This carrier holds a 96-well plate, 127.76 x 85.48 mm, while eight vertical beams read it, and presents it outside the instrument for loading from above. Place the origin under the middle of the plate's nest, x outward, in mm. A carriage face at x -89, from z 1 to 17, takes two M3 screws at y ±20, z 11.5, and carries everything as a cantilever; the load is 3 N. The wells' centres span 99 x 63. A sprung pusher 5 thick, at z 5.8 to 10.8, turns on an M3 shoulder screw at (-75,-32) and presses the plate's corner toward +x and +y with about 2 N; its spring is anchored by an M2.5 screw at (-56,-48.3). With the carrier out, the pusher's heel reaches past the carrier's -y side to y -55.2, bears on the mouth's inner face at x -81 and holds the pusher clear of the plate; from there it may swing 14° toward the plate, to a stop on the carrier. The carrier must pass a mouth from y -52.6 to 56.4 and z -1 to 28. It must also pull out by hand with the power off. Spills and ethanol wipes occur; 1,200 a year.

The nest fixes where every well meets its beam, so its posts, rim and ledge are milled in one set-up from 6061 plate. Eight upright inner corners, where the 2.5 mm rim meets the posts, have a radius of 2.1 mm for a 4 mm cutter, since no end mill can cut them sharp; they stay 0.5 mm outside the nest's outline, clear of the plate. The posts stand only 2.6 mm out from the rim, which leaves 0.5 mm for the outer rounds of their feet, up to the rim's top. Black anodising cuts stray light.

The nest is 128.4 x 86.2 mm between posts, with a 1.2 mm lead-in at 45°. Separate posts touch the plate instead of full walls, which leaves its long sides open to fingers or a gripper. The plate stands on a ledge at z 7, round a 116 x 76 mm window that clears all the wells.

The tail is 16 mm high. Its two screws go in from the nest side, so the drawer can be fitted after the housing is closed. Plate and drawer hang about 400 N mm on the joint; over the 10.5 mm from the screws to the lower edge of the carriage's face, that is about 38 N shared by two screws.

The pusher's pocket is cut 11 mm up from below and leaves 5 mm of metal for its thread. The front rim stands 2.5 mm over the ledge and gives a finger something to pull when the nest is empty. A plate leaves only 2.6 mm behind the rim, too little for a finger, which then hooks behind a front post, beside the plate, where the post stands 6.5 mm over the rim. A drilled spot marks the corner for well A1.

The model, in FreeCAD:

```python
"""Drawer. The low rim round the nest is also the lip that the drawer is pulled out by with the power off and no plate in."""

import math
import FreeCAD as App
import Part
from FreeCAD import Vector

NEST_X = 510
LEDGE = 7
DRAWER_H = 16
DRAWER_W = 103
NOSE = 71
NEST = (128.4, 86.2)
WINDOW = (116, 76)
NEST_BACK, NEST_SIDE, RIM_Z, RAMP_R, RAMP_X, POST_X, LEAD_IN, RELIEF_R = -66.8, 45.7, 9.5, 8, -37, 38, 1.2, 4.5
DRAWER_SCREWS, DRAWER_SCREW_Z = (-20, 20), 11.5
PUSHER_AT, SPRING_SCREW, A1_MARK = (-75, -32), (-56, -48.3), (-56, 48.6)
PUSHER_SWING = 14
POCKET_H = 11
SPRING_GROOVE = (4.6, 6)
CHAMBER_X = (79, 429)
END_T = 8
CLEAR = {3: 3.4, 4: 4.5}
X = Vector(1, 0, 0)
Z = Vector(0, 0, 1)


def tan(degrees):
    return math.tan(math.radians(degrees))


INNER_X = (CHAMBER_X[0] + END_T, CHAMBER_X[1] - END_T)
TAIL, HEEL_X = INNER_X[1] - NEST_X, CHAMBER_X[1] - NEST_X
STOP_X = PUSHER_AT[0] + (HEEL_X - PUSHER_AT[0]) / math.cos(math.radians(PUSHER_SWING)) + (DRAWER_W / 2 + PUSHER_AT[1]) * tan(PUSHER_SWING)


def disc(d, z0, z1, point):
    return Part.makeCylinder(d / 2, z1 - z0, Vector(point[0], point[1], z0))


def wire(corners, z=0):
    """A closed outline at z through corners (x, y) or, rounded, (x, y, r)."""
    points = [Vector(c[0], c[1], z) for c in corners]
    turns = []
    for i, p in enumerate(points):
        r = corners[i][2] if len(corners[i]) > 2 else 0
        a = (points[i - 1] - p).normalize()
        b = (points[(i + 1) % len(points)] - p).normalize()
        half = a.getAngle(b) / 2
        reach = r / math.tan(half)
        middle = p + (a + b).normalize() * (r / math.sin(half) - r)
        turns.append((r, p + a * reach, middle, p + b * reach))
    edges = []
    for i, (r, start, middle, end) in enumerate(turns):
        last = turns[i - 1][3]
        if last.distanceToPoint(start) > 1e-6:
            edges.append(Part.LineSegment(last, start).toShape())
        if r:
            edges.append(Part.Arc(start, middle, end).toShape())
    return Part.Wire(edges)


def prism(corners, z0, z1):
    return Part.Face(wire(corners, z0)).extrude(Z * (z1 - z0))


def rectangle(xs, ys, r):
    return [(xs[0], ys[0], r), (xs[1], ys[0], r), (xs[1], ys[1], r), (xs[0], ys[1], r)]


def around(centre, size, grow=0):
    """The spans of a rectangle."""
    return [(c - s / 2 - grow, c + s / 2 + grow) for c, s in zip(centre, size)]


def rim_opening():
    """The inside of the rim, led round the feet of the front posts with inner corners for a 4 mm cutter."""
    x, y = NEST[0] / 2, NEST[1] / 2
    # The feet stand 2.6 out from the rim: 2.1 for the cutter and 0.5 for their own rounds
    side = [(POST_X - 3.5, NEST_SIDE, 2.1), (POST_X - 3.5, y, 0.5), (POST_X + 3.5, y, 0.5), (POST_X + 3.5, NEST_SIDE, 2.1), (x, NEST_SIDE, 2.1)]
    front = [(x, -38, 0.5), (-NEST_BACK, -38, 2.1), (-NEST_BACK, 36, 2.1), (x, 36, 0.5)]
    return [(NEST_BACK, -NEST_SIDE)] + [(a, -b, r) for a, b, r in side] + front + side[::-1] + [(NEST_BACK, NEST_SIDE)]


def nest_posts():
    """What stands above the ledge: the tail with its two cheeks, and the posts that locate the plate."""
    (x, y), side = (NEST[0] / 2, NEST[1] / 2), DRAWER_W / 2
    tail = prism([(TAIL, -side), (RAMP_X, -side), (RAMP_X, -NEST_SIDE), (NEST_BACK, -NEST_SIDE), (NEST_BACK, NEST_SIDE), (RAMP_X, NEST_SIDE), (RAMP_X, side), (TAIL, side)], 0, DRAWER_H)
    # Turned so that the seams lie inside the walls
    bumps = [disc(6, 0, DRAWER_H, p).rotated(Vector(p[0], p[1], 0), Z, 180)
             for s in (-1, 1) for p in ((-x - 3, s * 30), (RAMP_X - RAMP_R - 3, s * (y + 3)))]
    tail = tail.multiFuse(bumps).removeSplitter()
    # The upright inner edges, but for the corner that the pusher's relief takes away
    inner = []
    for e in tail.Edges:
        c = e.CenterOfMass
        if e.BoundBox.ZLength > DRAWER_H - 0.1 and TAIL + 1 < c.x < RAMP_X - 1 and (c.x > NEST_BACK + 1 or c.y > 1 - NEST_SIDE):
            inner.append(e)
    tail = tail.makeFillet(2.1, inner)
    posts = [tail]
    for xs, ys in (((POST_X - 3.5, POST_X + 3.5), (-y - 5, -y)), ((POST_X - 3.5, POST_X + 3.5), (y, side)), ((x, NOSE), (-side, -38)), ((x, NOSE), (36, side + 3.5))):
        posts.append(prism(rectangle(xs, ys, 1.5), 0, DRAWER_H))
    return posts


def pusher_relief():
    # the pusher's corner
    back, y0, y1 = NEST_BACK - RELIEF_R, -NEST_SIDE, 2 * RELIEF_R - NEST_SIDE
    return prism([(back, y0, RELIEF_R), (NEST_BACK, y0), (NEST_BACK, y1), (back, y1, RELIEF_R)], LEDGE, DRAWER_H)


def lead_in():
    """The 45 degree flare at the top of the nest, begun a little below and ended a little above the posts' chamfers."""
    wires = []
    for grow in (-0.5, LEAD_IN + 0.5):
        xs, ys = around((0, 0), NEST, grow)
        wires.append(wire(rectangle(xs, ys, 0.8 + grow), DRAWER_H - LEAD_IN + grow))
    return Part.makeLoft(wires, True, True)


def ramp():
    """The hollow front ends of the cheeks."""
    y, top = -DRAWER_W / 2, RIM_Z + RAMP_R
    low, back, centre = Vector(RAMP_X, y, RIM_Z), Vector(RAMP_X - RAMP_R, y, top), Vector(RAMP_X, y, top)
    middle = centre - Vector(1, 0, 1).normalize() * RAMP_R
    profile = Part.Wire([
        Part.Arc(low, middle, back).toShape(),
        Part.LineSegment(back, centre).toShape(),
        Part.LineSegment(centre, low).toShape(),
    ])
    return Part.Face(profile).extrude(Vector(0, DRAWER_W, 0))


def pusher_pocket():
    # In the underside, open to the tail's end and to the -y side; the end of its wall on the -y side stops the pusher when the nest is empty
    return prism([(TAIL - 5, -60), (STOP_X, -60), (STOP_X, -49), (-62, -49, 2.1), (-55.5, -42.3, 2.1), (-68.5, -34.5, 2.1), (-68.5, -25.5, 2.1), (TAIL - 5, -25.5)], 0, POCKET_H)


def spring_groove():
    r, y = SPRING_GROOVE[0] / 2, SPRING_SCREW[1] + 0.3
    return prism(rectangle((HEEL_X - r, SPRING_SCREW[0] + r), (y - r, y + r), r), 0, SPRING_GROOVE[1])


def drawer_outline():
    side = DRAWER_W / 2
    return [(TAIL, -side), (NOSE, -side, 1.5), (NOSE, side + 3.5, 1.5), (NEST[0] / 2, side + 3.5, 1.5), (NEST[0] / 2 - 6, side, 6), (TAIL, side)]


part = prism(drawer_outline(), 0, RIM_Z)
part = part.cut(prism(rectangle(*around((0, 0), WINDOW), 6), 0, RIM_Z))
part = part.cut(prism(rim_opening(), LEDGE, RIM_Z))
part = part.multiFuse(nest_posts()).removeSplitter()
part = part.cut(pusher_relief())
part = part.cut(lead_in())
part = part.cut(ramp())
part = part.cut(pusher_pocket())
part = part.cut(spring_groove())
for d, point in ((3, PUSHER_AT), (2.5, SPRING_SCREW)):
    part = part.cut(disc(d, 0, DRAWER_H, point))
part = part.cut(Part.makeCone(0, 1.5, 1.5, Vector(A1_MARK[0], A1_MARK[1], DRAWER_H - 1.5)))
for y in DRAWER_SCREWS:
    part = part.cut(Part.makeCylinder(CLEAR[3] / 2, NEST_BACK - TAIL, Vector(TAIL, y, DRAWER_SCREW_Z), X))
    part = part.cut(Part.makeCone(1.5, 3.4, 1.9, Vector(NEST_BACK - 1.9, y, DRAWER_SCREW_Z), X))

result = part.removeSplitter()
Part.show(result)
```
